Closes the tail of a drone's electronics bay. It also holds the battery leads and a satellite receiver. Datum: aircraft centre, on top of the floor plate; x points aft.

- Floor and deck are 47 mm apart and end at x = 84.5. The deck must not rest on this part.
- Fixed sleeves, 8 mm across, stand at (80.5, ±16) over the full height. The panel drops in from above, without screws.
- Two battery leads, 6.3 mm thick, pass at y = ±6.5, z = 11.25, with a 3 mm lead between them. Tugs on them must not reach the solder joints inside.
- Receiver: 20 x 20 mm, 8 g, on 1 mm tape. It needs open sky, and its lead enters the bay.
- Warm air from the bay must get out.
- Dry weather, some dust. 50 a year.

I print this in PA12, because a panel, a bracket and a cable saddle come out as one piece.

The side edges are 6 mm thick, with round grooves that slide over the sleeves with 0.2 mm of play. Between them the panel thins to 3 mm. At 46.7 mm high it stays 0.3 mm below the deck.

Leads pass through close holes of 6.7 and 3.3 mm. Just inside, a 3 mm thick saddle supports them from below, and a cable tie round both battery leads takes the tugs on these. It doesn't grip the 3 mm lead, which lies loose in the 6.7 mm gap between them, so a tug on that one would still reach its solder joint. A second cable tie, 2.5 mm wide, therefore binds it tightly to the battery lead at y = -6.5; the two go to the same plug. This tie sits about 10 mm outside the panel, since the holes keep the two leads 1.85 mm apart and they need that length to come together. The 3 mm lead keeps a little slack inside, so that a bend in the battery lead doesn't pull on its joint.

The receiver sits outside, behind the deck's edge, where nothing covers it. Its shelf is 25 mm wide, reaches to x = 108.5, and has a 20.4 mm square pocket that locates the board. A sloped gusset carries the shelf's root. A slot under the board lets its lead in, and two 15 x 3 mm slots let air out.

The part in FreeCAD (millimetres):

```python
"""Tail panel. Has a saddle for the battery leads inside, and a shelf for the satellite receiver outside."""

import FreeCAD as App
import Part
from FreeCAD import Vector

RING_T = 4
GUARD_T = 2
STANDOFF_L = 37
SPACER_L = 12
LEG_H = 38
PLATE_T = 2.5
BODY_X = 84.5
END_POST = (80.5, 16)
SLEEVE_D = 8
PRINT_GAP = 0.2
PANEL_T = 6
SHELF_L, SHELF_W, SHELF_T = 24, 25, 9
Z_LOWER = LEG_H + RING_T
Z_GUARD = Z_LOWER + STANDOFF_L
Z_UPPER = Z_GUARD + GUARD_T + STANDOFF_L
Z_FLOOR = Z_LOWER + SPACER_L
Z_BAY = Z_FLOOR + PLATE_T
Z_DECK = Z_UPPER - SPACER_L
Z_ROOF = Z_DECK - PLATE_T
BAY_H = Z_ROOF - Z_BAY
PRINT_H = BAY_H - 0.3  # stays clear of the deck, which must not rest on this part
PCB_T = 1.6
SHORT_SPACER = 4
BAR_T = 2.5
BAR_Y = 6.5
Z_POWER = Z_BAY + SHORT_SPACER
Z_BAR = Z_POWER + PCB_T
GPS_X, GPS_W, GPS_POCKET = 96.5, 20, 4
MAIN_D = 6.3
Z_MAIN = Z_BAR + BAR_T + MAIN_D / 2
SADDLE_L = 7
SADDLE_W = 2 * BAR_Y + MAIN_D
SADDLE_T = 3


def panel_blank():
    """An end panel with a groove for the wall sleeve on each side."""
    x, y = END_POST
    width = 2 * y - 4
    blank = Part.makeBox(PANEL_T, width, PRINT_H, Vector(x - PANEL_T / 2, -width / 2, 0))
    grooves = [Part.makeCylinder(SLEEVE_D / 2 + PRINT_GAP, PRINT_H, Vector(x, side * y, 0)) for side in (-1, 1)]
    width = 2 * y - 13
    recess = Part.makeBox(PANEL_T, width, PRINT_H, Vector(x - PANEL_T, -width / 2, 0))
    return blank.cut(grooves + [recess])


def slot(z, length, width, depth):
    """A slot across y, cut along x."""
    r = width / 2
    y = length / 2 - r
    outline = [
        Part.LineSegment(Vector(0, -y, z - r), Vector(0, y, z - r)),
        Part.Arc(Vector(0, y, z - r), Vector(0, y + r, z), Vector(0, y, z + r)),
        Part.LineSegment(Vector(0, y, z + r), Vector(0, -y, z + r)),
        Part.Arc(Vector(0, -y, z + r), Vector(0, -y - r, z), Vector(0, -y, z - r)),
    ]
    return Part.Face(Part.Wire([c.toShape() for c in outline])).extrude(Vector(depth, 0, 0))


root = END_POST[0] + PANEL_T / 2
panel = panel_blank()

z_shelf = BAY_H - SHELF_T
points = [(root, PRINT_H), (root, z_shelf - 9), (root + 6, z_shelf), (BODY_X + SHELF_L, z_shelf), (BODY_X + SHELF_L, PRINT_H)]
profile = Part.makePolygon([Vector(x, -SHELF_W / 2, z) for x, z in points + points[:1]])
shelf = Part.Face(profile).extrude(Vector(0, SHELF_W, 0))
bends = [e for e in shelf.Edges if abs(e.CenterOfMass.y) < 1e-4 and abs(e.CenterOfMass.z - z_shelf) < 1e-4]
shelf = shelf.makeFillet(3, bends)
panel = panel.fuse(shelf).removeSplitter()

pocket_w = GPS_W + 2 * PRINT_GAP
panel = panel.cut(Part.makeBox(pocket_w, pocket_w, GPS_POCKET, Vector(GPS_X - pocket_w / 2, -pocket_w / 2, BAY_H - GPS_POCKET)))

# lead holes and air outlets
depth = GPS_X - GPS_W / 2 + 2
along_x = Vector(1, 0, 0)
openings = [Part.makeCylinder(MAIN_D / 2 + PRINT_GAP, depth, Vector(0, side * BAR_Y, Z_MAIN - Z_BAY), along_x) for side in (-1, 1)]
# the saddle's tie misses this lead; a second one binds it to the battery lead at -y, outside
openings.append(Part.makeCylinder(1.65, depth, Vector(0, 0, Z_MAIN - Z_BAY), along_x))
openings += [slot(z, 15, 3, depth) for z in (BAY_H / 2 - 2, BAY_H / 2 + 3.5)]
openings.append(slot(BAY_H - GPS_POCKET + 0.5, 9, 3.5, depth))
panel = panel.cut(openings)

saddle = Part.makeBox(SADDLE_L, SADDLE_W, SADDLE_T, Vector(END_POST[0] - SADDLE_L, -SADDLE_W / 2, Z_MAIN - MAIN_D / 2 - Z_BAY - SADDLE_T))

result = panel.fuse(saddle).removeSplitter()
Part.show(result)
```
